A back-support harness presses against the wearer's lower back through this cushion. Heights are from the foot of the harness's back panel, widths from its centre line.

- Carries 174 N from a metal plate to the back, at a mean pressure of 20 kPa or less.
- The plate is 158 × 64 × 1 mm with 8 mm corners. Its lower edge is at 8 mm, and it must lie flush in the panel side.
- The panel is 170 mm wide. A 1 mm cloth band covers it up to 33 mm; above that, the surface to bond to lies 1 mm deeper.
- A ventilation opening starts at 85 mm and stays free.
- The back is round across, about 500 mm in radius. The spine, some 20 mm wide, must not be pressed.
- Depth off the panel: 20 mm at most.
- Sweat, and washing at 30 °C.
- 3,000 a year.

The load needs area: 174 N at 20 kPa is 87 cm². Two cushions of 74 × 78 mm give 115 cm² before their edges are rounded, so the mean stays near 16 kPa. A 22 mm channel between them spares the spine, and a 4.5 mm web across it, 3.5 mm where the plate is let in, keeps the pad in one piece.

The faces are hollowed to a 500 mm radius, which makes the cushions 10 mm thick beside the spine and about 16 mm at the sides. A flat sheet would press first near the spine.

That varying thickness rules out die-cutting. I hot-press knit-faced EVA foam in a mould parted at the flat back, with 5° of draft on the walls and 4 mm rounds on the wearer's side. The same pressing forms a 159 × 65 × 1 mm recess for the plate, with 0.5 mm of play all round. It also forms a 6 mm strip along the top that stands 1 mm proud and reaches the deeper surface for bonding.

The part in CadQuery (millimetres):

```python
"""Lumbar pad. Two cushions, hollowed to the round of the back, with a channel between them for the spine; they run 8 mm past the plate's foot.
The elastics press them in with 96 N in a lift and 174 N at the rated pull, a mean of 9 and 16 kPa on their 108 cm2.
The panel's foot is at y = 327; the flat panel side is at z = 0, and the wearer is toward -z."""

import cadquery as cq

CLOTH = 1
PANEL_X = 86
PANEL_FOOT = 327
LUMBAR_TOP = 411
LUMBAR_HEM = 6
LUMBAR_PAD_T, LUMBAR_PAD_R, LUMBAR_EDGE_R, LUMBAR_DRAFT = 10, 500, 4, 5
SPINE_CHANNEL, SPINE_WEB = 22, 4.5
LUMBAR_PLATE, LUMBAR_PLATE_FOOT, LUMBAR_PLATE_T = (158, 64, 8), 335, 1


def rounded_rect(x, y, width, height, radius):
    """A rounded rectangle on the panel side, centred on x, y."""
    outline = cq.Sketch().rect(width, height).vertices().fillet(radius)
    return cq.Workplane("XY", origin=(x, y, 0)).placeSketch(outline)


def lumbar_plate_outline(play=0):
    width, height, radius = LUMBAR_PLATE
    return rounded_rect(0, LUMBAR_PLATE_FOOT + height / 2, width + play, height + play, radius)


side, height = PANEL_X - CLOTH, LUMBAR_TOP - LUMBAR_HEM - PANEL_FOOT
back = (
    cq.Workplane("XZ")
    .center(0, -LUMBAR_PAD_T - LUMBAR_PAD_R)
    .circle(LUMBAR_PAD_R)
    .extrude(-LUMBAR_TOP)
)
cushion = (
    rounded_rect((side + SPINE_CHANNEL / 2) / 2, PANEL_FOOT + height / 2, side - SPINE_CHANNEL / 2, height, 8)
    .extrude(-2 * LUMBAR_PAD_T, taper=LUMBAR_DRAFT)
    .cut(back)
    .faces("<Z")
    .edges()
    .fillet(LUMBAR_EDGE_R)
)

web = rounded_rect(
    0, (PANEL_FOOT + 1 + LUMBAR_TOP) / 2, 2 * side - 8, LUMBAR_TOP - PANEL_FOOT - 1, 6
).extrude(-SPINE_WEB, taper=LUMBAR_DRAFT)
hem = rounded_rect(
    0, LUMBAR_TOP - 0.5 - LUMBAR_HEM / 2, 2 * side - 20, LUMBAR_HEM, 2
).extrude(CLOTH, taper=LUMBAR_DRAFT)

pad = (
    web.union(cushion)
    .union(cushion.mirror("YZ"))
    .union(hem)
    .cut(lumbar_plate_outline(play=1).extrude(-LUMBAR_PLATE_T))
)

result = pad
```
